Between two printed end covers on a robot arm's link there is an open stretch, and this part closes it. Measured along the link from the elbow axis, the first cover ends at x 78 and the second begins at x 140; both have 1.6 mm walls. The outline is an oval of about 77 x 89 mm at the first and 71 x 90 mm at the second, and beyond x 140 one side draws in quickly. A 40 x 40 mm structural tube runs through the middle and takes all loads. The part must line up both covers, go on lengthwise before the first cover, and bear handling in a dry room; 120 are needed a year.

With all loads in the tube, the sleeve only has to keep its shape and align its neighbours. I make it in sintered PA12, painted, with the same 1.6 mm wall as the covers, and loft it between the two given ovals so the surface runs on.

It stops 0.4 mm short of each cover. At both ends a spigot reaches 4 mm into the neighbour, so no screws are needed: the covers trap the sleeve between them. Left at that, it could slide 0.4 mm either way, which shuts one seam and opens the other to 0.8 mm. So I fix it with three dabs of silicone on the second spigot, with a 0.4 mm shim in that seam until they set, and both seams stay even.

The first spigot tapers by 0.5 mm. The second tapers by 2.5, because the cover draws in there and a straight spigot would touch its inside. Both are 1.4 mm thick at the tip and thicker at the root.

Both spigots run straight across the seam and start to taper only at the cover's edge, x 78 and x 140, where they have about 0.3 mm of play. If the tapers started at the roots, 1 mm inside the sleeve, the play at the edge would grow to 0.4 mm at the first spigot and to about 0.9 mm at the second, and the sleeve could stand 0.9 mm out of line with the second cover.

The part in CadQuery (millimetres):

```python
"""Middle sleeve."""

import math
import cadquery as cq

MIDDLE_L = 200
WALL = 1.6
SEAM = 0.4
SECTION_COUNTS = (10, 16, 22, 26, 32, 34, 40, 46)  # numbers of sections through which a loft runs fair
LIP_L, LIP_T, LIP_PLAY = 4, 1.4, 0.3
MIDDLE_SEAMS = (78, 140)
# drums (x, r, y, near, far, n), rows (x, y0, y1, z0, z1, n) and blend
MIDDLE_SKIN = ([(0, 53, 24, 30, 86, 3.6), (MIDDLE_L, 45, 48, 49, 45, 2.8)],
               [(-25, 44, 84, -20, 34, 2.4), (-5, 34, 99, -32, 50, 2.6), (20, 29, 102, -34, 57, 2.6), (45, 29, 103, -36, 55, 2.5), (73, 27, 104, -37, 52, 2.4), (115, 25, 102, -38, 49, 2.3), (140, 25, 96, -39, 51, 2.3),
                (160, 26, 84, -37, 54, 2.4), (182, 30, 74, -32, 50, 2.4), (205, 36, 64, -22, 32, 2.3)], 13)


def polar(r, angle):
    return r * math.cos(math.radians(angle)), r * math.sin(math.radians(angle))


def circle_of(d, angles):
    return [polar(d / 2, a) for a in angles]


def eased(rows, stations):
    """A function that gives the row at any station, on curves that pass through the rows and never overshoot them."""
    steps = [b - a for a, b in zip(stations, stations[1:])]
    rates = [[(v - u) / h for u, v in zip(a, b)] for a, b, h in zip(rows, rows[1:], steps)]
    slopes = [rates[0], *([2 * p * q / (p + q) if p * q > 0 else 0 for p, q in zip(a, b)] for a, b in zip(rates, rates[1:])), rates[-1]]

    def row(s):
        k = min(max(sum(a <= s for a in stations) - 1, 0), len(steps) - 1)
        h = steps[k]
        t = min(max((s - stations[k]) / h, 0), 1)
        return [(1 + 2 * t) * (1 - t) ** 2 * a + t * (1 - t) ** 2 * h * p + t * t * (3 - 2 * t) * b + t * t * (t - 1) * h * q for a, b, p, q in zip(rows[k], rows[k + 1], slopes[k], slopes[k + 1])]
    return row


def closed_curve(points):
    edge = cq.Edge.makeSpline([cq.Vector(*p) for p in points], periodic=True, parameters=list(range(len(points) + 1)))
    return cq.Wire.assembleEdges([edge])


def off_oval(u, v, a, b, n):
    """How far (u, v) lies outside an oval of half axes a and b."""
    p, q = abs(u) / a + 1e-9, abs(v) / b + 1e-9
    k = (p ** n + q ** n) ** (1 / n)
    return (k - 1) / math.hypot((p / k) ** (n - 1) / a, (q / k) ** (n - 1) / b)


def crossing(depth, far=130):
    """The distance along a ray at which it leaves the body."""
    a, b, fa, fb = 0, far, depth(0), depth(far)
    for _ in range(40):
        c = (a * fb - b * fa) / (fb - fa)
        fc = depth(c)
        if abs(fc) < 1e-4:
            break
        a, b, fa, fb = (c, b, fc, fb / 2) if fc < 0 else (a, c, fa / 2, fc)
    return c


def link_section(link, x, wall, count=44):
    """The outline of a link at x, where its drum and neck run together; with a wall, that far inside."""
    drums, rows, blend = link
    stations = [r[0] for r in rows]
    row = eased(rows, stations)
    _, y0, y1, z0, z1, n = row(x)
    slant = math.hypot(1, max(abs(b - a) for a, b in zip(row(x - 1)[1:5], row(x + 1)[1:5])) / 4)
    beyond = max(stations[0] - x, x - stations[-1], 0)
    drum_x, drum_r, drum_y, near, far, drum_n = min(drums, key=lambda d: abs(d[0] - x))

    def depth(y, z):
        a = off_oval(y - (y0 + y1) / 2, z - (z0 + z1) / 2, (y1 - y0) / 2, (z1 - z0) / 2, n) / slant + beyond ** 2 / 8
        b = off_oval(math.hypot(x - drum_x, z), y - drum_y, drum_r, near if y < drum_y else far, drum_n)
        return min(a, b) - max(blend * 1.5 - abs(a - b), 0) ** 3 / (13.5 * blend ** 2) + wall

    yc, zc = min([(drum_y, 0), ((y0 + y1) / 2, (z0 + z1) / 2)], key=lambda p: depth(*p))
    for _ in range(2):
        back, front = crossing(lambda s: depth(yc + s, zc)), crossing(lambda s: depth(yc - s, zc))
        yc += (back - front) / 2
        up, down = crossing(lambda s: depth(yc, zc + s)), crossing(lambda s: depth(yc, zc - s))
        zc += (up - down) / 2
    ways = [polar(1, math.degrees(math.atan2(s * (up + down), c * (back + front)))) for c, s in circle_of(2, [360 * k / count - 50 for k in range(count)])]
    reach = [crossing(lambda t: depth(yc + t * c, zc + t * s)) for c, s in ways]
    return [(x, yc + t * c, zc + t * s) for t, (c, s) in zip(reach, ways)]


def link_body(link, start, end, wall=0):
    """A link's skin from start to end, or with a wall the room inside it."""
    start, stop = start - bool(wall), end + bool(wall)
    steps = round((stop - start) / 4)
    trial = [start + (stop - start) * k / steps for k in range(steps + 1)]
    outlines = [link_section(link, x, wall, 12) for x in trial]
    run = [0]
    for a, b in zip(outlines, outlines[1:]):
        run.append(run[-1] + sum(map(math.dist, a, b)) / len(a))
    station, count = eased([(x,) for x in trial], run), min(SECTION_COUNTS, key=lambda n: abs(n - run[-1] / 10))
    return cq.Solid.makeLoft([closed_curve(link_section(link, station(run[-1] * k / (count - 1))[0], wall)) for k in range(count)])


def lip(link, x, way, taper=0.5):
    """The spigot that locates a shell's end at x in its neighbour, which lies that way; and its bore. It tapers from the neighbour's edge on."""
    outline = lambda wall, shift: closed_curve([(x + shift * way, y, z) for _, y, z in link_section(link, x, wall)])
    inset = WALL + LIP_PLAY
    return (cq.Solid.makeLoft([outline(inset, -1), outline(inset, SEAM), outline(inset + taper, SEAM + LIP_L)], True),
            cq.Solid.makeLoft([outline(inset + LIP_T + taper, -LIP_L - 1), outline(inset + LIP_T + taper, SEAM + LIP_L + 1)], True))


start, end = MIDDLE_SEAMS[0] + SEAM, MIDDLE_SEAMS[1] - SEAM  # silicone on the second spigot keeps both seams even
sleeve = cq.Workplane(obj=link_body(MIDDLE_SKIN, start, end))
for spigot, bore in (lip(MIDDLE_SKIN, start, -1), lip(MIDDLE_SKIN, end, 1, 2.5)):
    sleeve = sleeve.union(spigot).cut(bore)
sleeve = sleeve.cut(link_body(MIDDLE_SKIN, start + LIP_L, end - LIP_L, WALL))

result = sleeve
```
